- Toothed bar that pushes both tie rods of a robot's steering, 37 mm each way.
- Datum: its axis at mid-length.
- It slides in two 22 mm bushes that end 72 mm out. Their ends are also the stops.
- A pinion above the middle, module 1.5 and 20 mm wide, has its pitch line 7.5 mm above the axis.
- Tie-rod balls: 160 mm out and 12 mm below the axis, 14 mm wide, each on an M10 bolt from below.
- The bellows' small ends, 8 mm wide, grip it between 134 and 142 mm out.
- Peak load: 3 kN along the axis, with 0.83 kN sideways at a ball.
- Greased, under bellows; 200 a year.

A round bar seals and slides best, so the rack is turned from C45 to 21.94 mm, 348 mm long. Its teeth are induction-hardened and it is ground all along.

With the wheels straight, the side force acts 88 mm beyond the bush and gives 73 N m. The ball's 12 mm offset adds 36 N m at right angles. Together they make 81 N m, or 78 MPa. Towards full lock the toothed part leaves the bush, and I estimate 110 MPa there.

The teeth cover about 104 mm: 74 for the stroke and 15 spare at each end. They are cut into the top only, so the pinion presses the rack onto its round underside.

Flats 5 mm below the axis seat the balls and leave 16 mm for the M10 thread. Grooves 109 mm out take circlips, which meet the bushes after 37 mm. A shallow groove 8 mm wide keeps each bellows from creeping.

CAD program (build123d, mm):

```python
"""Rack. Along z from one end at z = 0, so the brief's datum is at z = 174. Its teeth toward +y, which is up, a gap in the middle."""

import math
from build123d import *

RACK_D = 22
RACK_END_X = 160
RACK_L = 348
RACK_PITCH_LINE, RACK_FLAT, RACK_FLAT_L, RACK_TEETH, RACK_TRAVEL = 7.5, 5, 30, 21, 37
HOUSING_W = 120
BOOT_SEAT_L = 12
BOOT_END = 142
CUFF_D, CUFF_L = 20.5, 8  # the rack's groove for a boot's small end
RACK_STOP = HOUSING_W / 2 + BOOT_SEAT_L + RACK_TRAVEL
MODULE_1 = 1.5
RACK_END_STEPS = [(RACK_D - 0.06, RACK_L / 2 - BOOT_END), (CUFF_D, CUFF_L, "boot"), (RACK_D - 0.06, BOOT_END - CUFF_L - RACK_STOP - 1.3), (21, 1.3, "circlip")]
RACK_STEPS = [*RACK_END_STEPS, (RACK_D - 0.06, 2 * RACK_STOP), *RACK_END_STEPS[::-1]]
X, Y, Z = Vector(1, 0, 0), Vector(0, 1, 0), Vector(0, 0, 1)
SIDES = (-1, 1)


def mirrored(half):
    """An outline from its right half."""
    return [*half, *[(-x, y) for x, y in reversed(half)]]


def drill(plane, spots, diameter, depth):
    """Holes that go depth down from the plane."""
    add([Solid.make_cylinder(diameter / 2, depth, Plane(plane.from_local_coords(spot), plane.x_dir, -plane.z_dir)) for spot in spots], mode=Mode.SUBTRACT)


def contour(steps, inside=False, edge=0.5):
    """Radius and z along a row of turned steps, with a lead-in chamfer on every corner but a groove's. A cone joins its two neighbours."""
    points, z, way = [], 0, -1 if inside else 1
    for k, step in enumerate(steps):
        r, ends = step[0] / 2, []
        if step[2:] == ("cone",):
            z += step[1]
            continue
        for other in (steps[k - 1] if k else None, steps[k + 1] if k + 1 < len(steps) else None):
            drop = 2 * edge if other is None else way * (r - other[0] / 2)
            ends.append(min(edge, drop / 2) if drop > 0 and len(step) == 2 and (other is None or len(other) == 2 or step[0] > 16 and other[2] == "relief") else 0)
        points += [(r - way * ends[0], z)] * bool(ends[0]) + [(r, z + ends[0]), (r, z + step[1] - ends[1])] + [(r - way * ends[1], z + step[1])] * bool(ends[1])
        z += step[1]
    return points


def turn(steps, bores=None, edge=0.5):
    """A round body about z, from z = 0 up."""
    outside = contour(steps, edge=edge)
    inside = contour(bores, True, edge) if bores else [(0, 0), (0, outside[-1][1])]
    revolve(Face(Wire.make_polygon([(r, 0, z) for r, z in outside + inside[::-1]])), Axis.Z)


flank, pitch = math.tan(math.radians(20)), math.pi * MODULE_1
root, over = -1.25 * MODULE_1, RACK_D / 2 - RACK_PITCH_LINE + 0.1
with BuildPart() as part:
    turn(RACK_STEPS, edge=1)
    with BuildSketch(Plane((0, RACK_PITCH_LINE, RACK_L / 2), Z, -X)):
        with GridLocations(pitch, 0, RACK_TEETH, 1):
            Polygon(*mirrored([(pitch / 4 + root * flank, root), (pitch / 4 + MODULE_1 * flank, MODULE_1)]), align=None)
        with Locations((0, MODULE_1)):
            Rectangle((RACK_TEETH + 1) * pitch, over, align=(Align.CENTER, Align.MIN))
    extrude(amount=RACK_D, both=True, mode=Mode.SUBTRACT)
    with Locations((0, -RACK_FLAT - RACK_D / 2, 0), (0, -RACK_FLAT - RACK_D / 2, RACK_L)):
        Box(RACK_D, RACK_D, 2 * RACK_FLAT_L, mode=Mode.SUBTRACT)
    for side in SIDES:
        drill(Plane((0, RACK_D / 2, RACK_L / 2 + side * RACK_END_X), X, Y), [(0, 0)], 10, RACK_D)  # M10

result = part.part
```
